Please design the inboard half of a robot's rotating wheel-hub case. It slides over a finished motor, and holds the main bearing and two shaft seals.

Datum: the suspension arm's outer face, distances outward.
- Fixed axle flange: 113 mm across, from 3 to 6 mm.
- Seal 100 x 115 x 9: from 7 to 16 mm.
- Bearing 90 x 115 x 13: from 17.5 to 30.5 mm. It floats on the axle, so the drum must hold it both ways.
- Motor housing: 89.7 mm across as far as 89 mm, then 80 mm, as the next seal's track.
- Seal 80 x 100 x 10: from 90 to 100 mm.
- Ring gear: its face is at 107 mm, with a 101.95 mm spigot 6 mm long towards the arm, and eight 4.5 mm holes on a 113 mm circle.
- Wheel rim: slides over with a 123 mm bore.

A wheel blow puts 1,000 N on the bearing. The hub reaches 75 °C. Mud, rain. 400 a year.

Bearing and seals must run true to the ring gear, so the drum is turned from 6061 tube and anodised, with the seats masked. It runs from 4 to 107 mm and is 122 mm outside, so the rim slides over it.

Aluminium grows more than the steel bearing: 115 mm x 11.5 millionths = 0.0013 mm a degree. The seat is therefore 0.09 mm tight, which lasts to about 85 °C. A shoulder with a 110 mm bore stops the bearing on one side, a snap ring in a 118 mm groove on the other. The wall is thinnest there, 2 mm. The bearing's own 1 mm corner ends its flat at 113 mm. A 111 mm bore with the 0.8 mm chamfer of the drum's other edges would leave a face only from 112.6 mm out, and the two would meet over a mere 0.2 mm. So the bore is 110 mm and the shoulder's edge is broken by 0.2 mm at most; they meet over 1.3 mm.

The first seal sits in the same bore, just outside the snap ring. The drum's mouth overlaps the axle's flange with about 1 mm of gap, which keeps coarse mud off the lip.

At the far end are the second seal's 100 mm seat, a 102 mm bore for the spigot, and eight M4 threads.

CAD program (build123d, mm):

```python
"""Drum."""

from collections import namedtuple
from math import cos, radians, sin
from build123d import *

Turned = namedtuple("Turned", "z0 outside inside edge", defaults=((), 0.5))
Groove = namedtuple("Groove", "d z0 z1")
Holes = namedtuple("Holes", "places d depth kind through counterbore countersink pitch spare", defaults=("plain", True, None, None, None, 3))
PITCH = {3: 0.5, 4: 0.7, 5: 0.8, 6: 1.0, 8: 1.25, 10: 1.5}
HANG = (Align.CENTER, Align.CENTER, Align.MAX)


def polar(radius, angle):
    return radius * cos(radians(angle)), radius * sin(radians(angle))


def circle_of(count, pcd, start=0):
    return [polar(pcd / 2, start + k * 360 / count) for k in range(count)]


def above(points, z):
    return [Pos(x, y, z) for x, y in points]


def tapped(places, size, depth, through=False, pitch=None, **more):
    return Holes(places, size, depth, "thread", through, pitch=pitch or PITCH[size], **more)


def drilled_depth(holes):
    """A blind thread is drilled some spare pitches deeper, a blind reamed hole 1.5 mm."""
    return holes.depth + (0 if holes.through else {"thread": holes.spare * (holes.pitch or 0), "reamed": 1.5}.get(holes.kind, 0))


def core_d(holes):
    """The stock drill that goes before the tap or the reamer."""
    return round(holes.d - {"thread": holes.pitch, "reamed": 0.2, "bored": 0.4}.get(holes.kind, 0) + 0.001, 1)


MAIN_BEARING = (90, 115, 13)
DRUM_SHRINK = 0.09
MAIN_FLOAT = 0.5
HOUSING_Z = 31
MAIN_Z = HOUSING_Z - MAIN_FLOAT - MAIN_BEARING[2]
DRUM_GROOVE = Groove(118, MAIN_Z - 1.5, MAIN_Z)
GEAR_Z = (107, 117)
GEAR_SEAL, GEAR_SEAL_Z = (80, 100, 10), 90  # DIN 3760
CASE_D, CASE_BORE = 122, 102
CASE_SCREWS = circle_of(8, 113, 22.5)
SHOULDER_BORE, SHOULDER_EDGE = 110, 0.2  # the bearing's flat ends at 113, so the shoulder's edge is barely broken
DRUM = Turned(4, [(CASE_D, GEAR_Z[0])], [(MAIN_BEARING[1] - DRUM_SHRINK, HOUSING_Z - MAIN_FLOAT),
                                         (SHOULDER_BORE + 2 * SHOULDER_EDGE, HOUSING_Z - MAIN_FLOAT + SHOULDER_EDGE, SHOULDER_BORE),
                                         (SHOULDER_BORE, GEAR_SEAL_Z - 2), (GEAR_SEAL[1] - 4, GEAR_SEAL_Z),
                                         (GEAR_SEAL[1], GEAR_SEAL_Z + GEAR_SEAL[2] + 0.5), (CASE_BORE, GEAR_Z[0])], 0.8)
DRUM_HOLES = tapped(above(CASE_SCREWS, GEAR_Z[0]), 4, 9.5)


def corners_of(turned):
    """The half section of a turned body, as (radius, z), with its square outer edges chamfered."""
    def stairs(steps):
        starts = [turned.z0, *(step[1] for step in steps)]
        return list(dict.fromkeys(point for (d, z, *taper), start in zip(steps, starts) for point in ((d / 2, start), ([d, *taper][-1] / 2, z))))

    sharp = stairs(turned.outside) + stairs(turned.inside or [(0, turned.outside[-1][1])])[::-1]
    points = []
    for k, here in enumerate(sharp):
        a, b, c = Vector(sharp[k - 1]), Vector(here), Vector(sharp[(k + 1) % len(sharp)])
        if here[0] and (b - a).normalized().cross((c - b).normalized()).Z > 0.99:
            size = min(turned.edge, 0.4 * (b - a).length, 0.4 * (c - b).length)
            points += [tuple(b + (end - b).normalized() * size)[:2] for end in (a, c)]
        else:
            points.append(here)
    return points


def section(turned):
    with BuildSketch(Plane.XZ) as sketch:
        Polygon(*corners_of(turned), align=None)
    return sketch.sketch


def groove_section(groove, inside=False):
    with BuildSketch(Plane.XZ) as sketch:
        with Locations((0 if inside else groove.d / 2, groove.z0)):
            Rectangle(groove.d / 2 if inside else 20, groove.z1 - groove.z0, align=Align.MIN)
    return sketch.sketch


def drill(*patterns):
    """Cuts hole patterns into the piece that is being built."""
    for holes in patterns:
        with Locations(*holes.places):
            Cylinder(holes.d / 2, holes.depth, align=HANG, mode=Mode.SUBTRACT)
            if drilled_depth(holes) > holes.depth:
                Cylinder(core_d(holes) / 2, drilled_depth(holes), align=HANG, mode=Mode.SUBTRACT)
            if holes.counterbore:
                Cylinder(holes.counterbore[0] / 2, holes.counterbore[1], align=HANG, mode=Mode.SUBTRACT)
            if holes.countersink:
                Cone(0, holes.countersink / 2, holes.countersink / 2, align=HANG, mode=Mode.SUBTRACT)


with BuildPart() as piece:
    revolve(section(DRUM), Axis.Z)
    revolve(groove_section(DRUM_GROOVE, inside=True), Axis.Z, mode=Mode.SUBTRACT)
    drill(DRUM_HOLES)

result = piece.part
```
